An operator lifts wafer holders inside a vacuum chamber by sliding and turning a magnetic handle outside it. We need the sealed guide between the two, 12 a year. Heights are from its sealing face, which bolts down on an upright ISO 3669 CF40 port with six M6 screws on 58.7 mm.

Inside, a steel armature 34.8 mm in diameter rides on the lift's rod; its top moves between 93 and 203 mm. The rod's bush, 35.08 mm in diameter, is pressed in up to 28 mm.

Outside, the handle has a 38.2 mm bore, is 88 mm across and 65 mm high. Its underside travels from 31 to 141 mm and needs a firm stop at the bottom. At the top it meets a pressed-on ring of 37.92 mm bore, between 206 and 216 mm.

The magnets must carry about 19 N through the wall. One atmosphere acts from outside. Inside is 5e-11 mbar, after a 150 °C bake.

This is a closed thimble on a knife-edge flange, so the motion passes through the wall by magnet and no sliding seal is needed. It is turned from one bar and drilled blind, which leaves no weld in the vacuum wall. The bar must be electroslag-remelted, as slag stringers in common bar run lengthwise and can leak through the thimble's thin end. 304L is practically non-magnetic, so it doesn't short the magnets' field.

The wall has to fit between armature and handle. A 35 mm bore and 38 mm outside give 0.1 mm of play on each and a wall of 1.5 mm. Air stresses it by only 0.101 × 19 / 1.5 = 1.3 MPa.

Below 31 mm the outside steps up to 44 mm. That shoulder is the handle's lower stop, and holds it 14 mm above the flange's bolt heads. The step still passes inside the heads.

The thimble is 216 mm high, level with the top of the stop ring. Its end is 4 mm thick, which leaves 9 mm over the armature at its highest. The inside is electropolished for vacuum.

CAD program (FreeCAD, mm):

```python
"""Lift guide."""

import FreeCAD as App
import Part
from FreeCAD import Vector
from math import radians, sin, cos, tan

# CF 40 flange
OD, T, N, PCD, RECESS, KNIFE = 70, 12.7, 6, 58.7, 48.3, 41.9
KNIFE_DEPTH = 0.65
KNIFE_FLOOR = 1.2
KNIFE_ANGLE = 20
CLEAR = 6.7
LIFT_TUBE = 216
LIFT_HANDLE_Z = 93
LIFT_DOWN = 62
THIMBLE_D = 38
THIMBLE_BORE = 35


def circle_of(n, pcd):
    """Places on a bolt circle; they straddle the x axis."""
    return [App.Rotation(Vector(0, 0, 1), 180 / n + k * 360 / n).multVec(Vector(pcd / 2, 0, 0)) for k in range(n)]


def knife_edge():
    """The seal's section from the floor over the knife to the wall of the recess."""
    r, corner = RECESS / 2, 0.4
    slope = radians(KNIFE_ANGLE)
    half = radians((90 - KNIFE_ANGLE) / 2)
    root = KNIFE_DEPTH + (r - KNIFE / 2) * tan(slope)
    centre = Vector(r - corner, 0, root - corner / tan(half))
    on_slope = centre + Vector(-sin(slope), 0, cos(slope)) * corner
    middle = centre + Vector(sin(half), 0, cos(half)) * corner
    on_wall = centre + Vector(corner, 0, 0)
    lines = Part.makePolygon([Vector(KNIFE / 2 - 0.2, 0, KNIFE_FLOOR), Vector(KNIFE / 2, 0, KNIFE_DEPTH), on_slope])
    return lines.Edges + [Part.Arc(on_slope, middle, on_wall).toShape()]


THIMBLE_DEPTH = LIFT_TUBE - 4


def make_lift_guide():
    """A thimble, shut at the top, through whose wall the handle's magnets hold the rod."""
    edge = 0.6
    seal = knife_edge()
    profile = [(RECESS / 2, 0), (OD / 2 - edge, 0), (OD / 2, edge), (OD / 2, T),
               (44 / 2, T), (44 / 2, LIFT_HANDLE_Z - LIFT_DOWN),
               (THIMBLE_D / 2, LIFT_HANDLE_Z - LIFT_DOWN), (THIMBLE_D / 2, LIFT_TUBE),
               (0, LIFT_TUBE), (0, THIMBLE_DEPTH),
               (THIMBLE_BORE / 2, THIMBLE_DEPTH), (THIMBLE_BORE / 2, KNIFE_FLOOR)]
    rest = Part.makePolygon([seal[-1].Vertexes[-1].Point,
                             *[Vector(r, 0, z) for r, z in profile],
                             seal[0].Vertexes[0].Point])
    body = Part.Face(Part.Wire(seal + rest.Edges)).revolve(Vector(0, 0, 0), Vector(0, 0, 1), 360)
    holes = [Part.makeCylinder(CLEAR / 2, T + 2, place - Vector(0, 0, 1)) for place in circle_of(N, PCD)]
    return body.cut(holes)


result = make_lift_guide()
Part.show(result)
```
